Where two lengths of bellows meet on the back of a glove finger, this part joins them airtight and holds them at the right height. Datum: the bellows' axis, midway between the two lengths, sizes in mm.

- Necks: one from each side, PVC, 10.5 outside, walls up to 1.5 thick. Only the outside is accurate.
- Folds, 18 across, start 4 from the middle on each side.
- Seat below: PVC, with a pocket 11.7 wide and 6.1 long, floor 10.5 from the axis and rim at 8.1.
- Both joints are permanent.
- Air: up to 1.1 bar, or suction; axial load 17 N.
- Nothing may stand out beyond the folds, away from the finger.
- Make 270,000 a year.

Blown necks are accurate only outside, so the coupler takes them in plain sockets of 10.6 mm, not on spigots. PVC on PVC allows solvent welding. With about 2.7 mm of close fit, the bond is 89 mm², and 17 N put 0.2 MPa into it. A flared mouth guides the neck in.

Each neck butts on a central lip 1.2 mm thick. Its 7.5 mm bore equals that of a neck with the thickest wall, so the lip always gives a stop and the air path stays wide.

The body is 14.6 mm across and 7.6 mm long, which ends 0.2 mm short of the folds on each side. A 9 mm wide pad on top reaches 8.6 mm from the axis, under the folds' 9.

The foot, 11.6 × 6 mm, has a lead-in for the pocket and is cored out between two legs to avoid a thick lump. The mould parts across the middle, and the body is drafted both ways from there. The foot has 0.5° of draft from the same line: without it, its sides and the slot between its legs would run straight for 3 mm each way and drag in the mould. This takes only 0.03 mm off each face at the foot's ends.

The model, in build123d:

```python
"""Coupler. The bellows' axis lies along Z, with the middle at z = 0; the foot, which points down to the seat, is toward +Y."""

from build123d import *

CUT = Mode.SUBTRACT
CLOTH = 1.5  # orange laminate
WEBBING = 1
AXIS_DEPTH = 15  # from the skin to the bellows' axis
CREST_D, NECK_D = 18, 10.5
HOLDER_L, HOLDER_D, PAD_W, LIP = 7.6, 14.6, 9, 1.2
SOCKET_D, LIP_BORE = NECK_D + 0.1, 7.5  # a neck is solvent-welded by its moulded outside into a plain socket, and butts on the lip; its bore fits nothing
SEAT_TOP = CLOTH + 2 * WEBBING  # from the skin to the seat's sewn face, over the cloth and two plies of webbing
SEAT_FLOOR = 1
FOOT_W = 11.6
FOOT_L = 6
SOLE = AXIS_DEPTH - SEAT_TOP - SEAT_FLOOR  # from the axis to the foot's sole
RELIEF_W, RELIEF_TOP = FOOT_W - 4, HOLDER_D / 2 + 0.2  # the foot is cored out


def foot_outline():
    """The foot, with a lead-in on each side."""
    half = [(FOOT_W / 2 - 0.4, SOLE), (FOOT_W / 2, SOLE - 0.5), (FOOT_W / 2, 3.6)]
    with BuildSketch() as foot:
        Polygon(*half[::-1], *((-x, y) for x, y in half), align=None)
        with Locations((0, SOLE)):
            Rectangle(RELIEF_W, 2 * (SOLE - RELIEF_TOP), mode=CUT)
    return foot.sketch


def holder_outline(pad=PAD_W):
    with BuildSketch() as outline:
        Circle(HOLDER_D / 2)
        with Locations((0, -CREST_D / 2 + 0.4)):
            RectangleRounded(pad, 4, 0.6, align=(Align.CENTER, Align.MIN))
    return outline.sketch


def holder_body():
    with BuildPart() as holder:
        extrude(holder_outline(), HOLDER_L / 2, both=True, taper=1)
        extrude(foot_outline(), FOOT_L / 2, both=True, taper=0.5)
    return holder.part


SOCKET = [(LIP_BORE / 2, LIP / 2), (SOCKET_D / 2, LIP / 2), (SOCKET_D / 2 + 0.05, HOLDER_L / 2 - 0.5), (SOCKET_D / 2 + 0.55, HOLDER_L / 2 + 0.1)]


def socket_cut(way, floor):
    """The socket for a bellows' neck, and the lip's bore down to that floor."""
    return spun([(r, way * z) for r, z in [(LIP_BORE / 2 + 0.01 * floor, floor), *SOCKET]], Axis.Z)


def spun(points, axis=Axis.Y):
    """A half outline (radius, length) turned about Y, or about Z."""
    with BuildPart() as solid:
        with BuildSketch(Plane.XY if axis == Axis.Y else Plane.XZ):
            Polygon((0, points[0][1]), *points, (0, points[-1][1]), align=None)
        revolve(axis=axis)
    return solid.part


with BuildPart() as coupler:
    add(holder_body())
    for way in (1, -1):
        add(socket_cut(way, 0), mode=CUT)

result = coupler.part
```
